The battery of a warehouse robot is changed from the rear, behind a cover that one person takes off and refits. Make that cover; 300 a year, with no steel mould tool.

Heights are above the floor:
- It closes the end from 58 to 164 mm and continues the body's outline: 520 mm wide, corners of 70 mm, end bowed to R1500.
- Side panels meet it where the corners begin, with a 0.6 mm seam.
- Inside its top edge lies the floor of a sensor slot, top at 160 mm, whose edge is 8 mm inside the outline. The joint must be covered.
- A skirt is bonded behind its lowest 10 mm.
- It is held by two M4 screws, 147 mm either side of the middle, at 79 mm. They go into steel flanges, whose outer face is 6 mm inside the outline. A range sensor behind each screw needs two openings, 14 x 8 mm, 23 mm to either side of it.
- Trolleys and feet will knock it.

I vacuum-form it from ABS, 3 mm thick. That stands knocks, and a forming tool is affordable at 300 a year.

The door wraps round both corners up to the seams. The curved ends stiffen it, so two screws are enough, and the battery is reached quickly. The top edge turns inward over a 10 mm radius and ends 9 mm inside the outline. It covers the slot floor's edge by 1 mm and lies at least 0.7 mm above it, so the door pulls straight off. The bottom edge is plain, because the skirt is bonded behind it.

Screw holes and sensor openings are routed after forming. The holes are 6.5 mm, not 4.5 mm: each takes a steel sleeve that carries the screw's clamping force, which would otherwise creep away in the plastic. An ABS boss, 14 mm across and 3 mm thick, is bonded behind each hole and fills the gap to the steel flange; the sleeve passes through both.

The part in FreeCAD (millimetres):

```python
"""Rear door."""

import math
import FreeCAD as App
import Part
from FreeCAD import Vector

WIDTH, LENGTH = 520, 800
CORNER_R, END_R = 70, 1500  # the ends are bowed
CORNER_X = WIDTH / 2 - CORNER_R
END_CENTRE = LENGTH / 2 - END_R
CORNER_Y = END_CENTRE + math.sqrt((END_R - CORNER_R) ** 2 - CORNER_X ** 2)
WALL, SEAM = 3, 0.6  # formed covers, and the gap between two of them
PANEL_Z, PANEL_TOP, SHOULDER_R, PANEL_LIP = 58, 164, 10, 9
EYE_Z = 79
EYE_X = 147
EYE_PITCH = 23
EYE_L = 14
EYE_H = 8
BAND_Z = 200
LIMITER_HOLE = 6.5
BACK = Vector(0, 1, 0)


def plan(inset=0):
    """The body's outline from above: straight sides, round corners and bowed ends."""
    r, side = CORNER_R - inset, WIDTH / 2 - inset
    reach = (END_R - inset) / (END_R - CORNER_R)
    x, y = CORNER_X * reach, END_CENTRE + (CORNER_Y - END_CENTRE) * reach
    half_turn = math.atan2(CORNER_Y - END_CENTRE, CORNER_X) / 2
    mid_x, mid_y = CORNER_X + r * math.cos(half_turn), CORNER_Y + r * math.sin(half_turn)
    edges = []
    for s in (1, -1):
        side_start = Vector(s * side, -s * CORNER_Y, 0)
        side_end = Vector(s * side, s * CORNER_Y, 0)
        end_start = Vector(s * x, s * y, 0)
        end_end = Vector(-s * x, s * y, 0)
        next_side = Vector(-s * side, s * CORNER_Y, 0)
        edges += [
            Part.LineSegment(side_start, side_end).toShape(),
            Part.Arc(side_end, Vector(s * mid_x, s * mid_y, 0), end_start).toShape(),
            Part.Arc(end_start, Vector(0, s * (LENGTH / 2 - inset), 0), end_end).toShape(),
            Part.Arc(end_end, Vector(-s * mid_x, s * mid_y, 0), next_side).toShape(),
        ]
    return Part.Face(Part.Wire(edges))


def upright(inset, z0, z1):
    return plan(inset).translated(Vector(0, 0, z0)).extrude(Vector(0, 0, z1 - z0))


def lower_body(wall):
    body = upright(wall, 0, PANEL_TOP - wall)
    rim = [e for e in body.Edges if e.BoundBox.ZMin > PANEL_TOP - wall - 1]
    return body.makeFillet(SHOULDER_R - wall, rim)


def lower_shell():
    shell = lower_body(0).cut(lower_body(WALL))
    return shell.cut(upright(PANEL_LIP, PANEL_Z, BAND_Z))


def slot(x, y, z):
    r, half = EYE_H / 2, (EYE_L - EYE_H) / 2
    a, b = Vector(x - half, y, z + r), Vector(x + half, y, z + r)
    c, d = Vector(x + half, y, z - r), Vector(x - half, y, z - r)
    outline = Part.Wire([
        Part.LineSegment(a, b).toShape(),
        Part.Arc(b, Vector(x + EYE_L / 2, y, z), c).toShape(),
        Part.LineSegment(c, d).toShape(),
        Part.Arc(d, Vector(x - EYE_L / 2, y, z), a).toShape(),
    ])
    return Part.Face(outline).extrude(BACK * LENGTH)


def eyes(half, y):
    """Two oval windows and the screw hole between them, near each end of a panel."""
    openings = []
    for x in (-half, half):
        openings.append(Part.makeCylinder(LIMITER_HOLE / 2, LENGTH, Vector(x, y, EYE_Z), BACK))
        openings += [slot(x - EYE_PITCH, y, EYE_Z), slot(x + EYE_PITCH, y, EYE_Z)]
    return openings


door_y = CORNER_Y + SEAM / 2
kept = Part.makeBox(2 * WIDTH, LENGTH, BAND_Z - PANEL_Z, Vector(-WIDTH, door_y, PANEL_Z))
part = lower_shell().common(kept)
for opening in eyes(EYE_X, door_y):
    part = part.cut(opening)

result = part
Part.show(result)
```
